Hair is what kills side brushes on floor robots. It creeps up the upright shaft and into the bush. Design the barrier.

Measure down from the lower end face of the bush, which is flush with its housing. The bush is 10 mm across outside and the housing 13.4 mm. The shaft is 5.8 mm across at this place and turns at 120 rpm, in either direction. The brush's hub turns with it; its flat top, 8.7 mm across, lies 1.0 mm below the bush. The shaft has end play: from there it and the hub can shift 0.2 mm up or down. All this sits in a well about 13.5 mm wide that opens toward the floor.

The bush is soaked in oil and must not be scraped. Drag has to stay small beside the drive's 18 mN m. The barrier is fitted by hand before the brush is pushed on, and must come off for cleaning. There are two in each robot, so 200,000 a year.

The barrier has to fill a 1 mm gap between a still face and a turning one, without wearing the bush or loading a small motor. Felt does this. Its fibres close the gap against hair, and it is soft on bronze. A plain ring needs only die cutting from sheet.

The hole is 5.6 mm, 0.2 mm smaller than the shaft, so the ring grips it lightly and leaves no path along the shaft. It therefore turns with the shaft and rubs on the bush's face.

At 11 mm the outside covers the 10 mm bush by 0.5 mm all round, joint included, and stays more than 1 mm clear of the well's wall.

The thickness is 1.2 mm. The gap is 1 mm with the shaft in the middle of its end play, but it runs from 0.8 to 1.2 mm. When the shaft sinks, a 1 mm ring leaves up to 0.2 mm open, and a hair, less than 0.1 mm thick, can reach the bush. At 1.2 mm the felt just fills the widest gap, so the sheet may come a little thicker but not thinner. It is squeezed by 0.2 mm with the shaft in the middle, and by 0.4 mm when the brush is pushed up; a thicker sheet adds its excess to both. How much drag it adds then, and once it is full of dust, has to be tested.

The model, in FreeCAD:

```python
"""Felt washer."""

import FreeCAD as App
import Part
from FreeCAD import Vector

FELT_D = 11
FELT_T = 1.2  # fills the gap under the bush at its widest
FELT_HOLE = 5.6

washer = Part.makeCylinder(FELT_D / 2, FELT_T).cut(Part.makeCylinder(FELT_HOLE / 2, FELT_T))

result = washer
Part.show(result)
```
